Three circuit boards on a classroom robot need mounting to its wooden deck without screws, because pupils must be able to change a board in minutes. Each board gets one of these, so we use 900 a year.

The deck has a square recess for each: 40.4 x 40.4 mm, corner radius 1 mm, 2 mm deep. The boards are larger than the recess; the smallest is 43 x 43 mm and weighs about 30 g. Clipped solder tails stand 1.2 mm out of their undersides, some over the recess and some beyond it, and must not touch the deck's surface. Pulling a plug lifts a board with about 10 N.

The underside of a soldered board is uneven, so a hard spacer would rock on the tails. Foam with adhesive on both faces lets the tails sink in and still grips the flat areas between them. It also peels off when a board is changed.

The pad is 40 x 40 mm, which leaves 0.2 mm all round in the recess, with the same 1 mm corners. At 5 mm thick it stands 3 mm above the deck's surface. Tails beyond the pad therefore clear the surface by 1.8 mm, and those over it still have 3.8 mm of foam below them.

A 10 N pull over 1,600 mm² averages only 0.006 MPa on the adhesive, and about 0.05 MPa at the corner nearest an off-centre plug. A plain square die cuts the pads from sheet, and one size serves all three boards.

The model, in build123d:

```python
"""Foam pad."""

from build123d import *

BOARD_PAD = (40, 40)
PAD_T = 5
PAD_CORNER = 1
size = BOARD_PAD

with BuildPart() as pad:
    with BuildSketch():
        RectangleRounded(*size, PAD_CORNER)
    extrude(amount=PAD_T)

result = pad.part
```
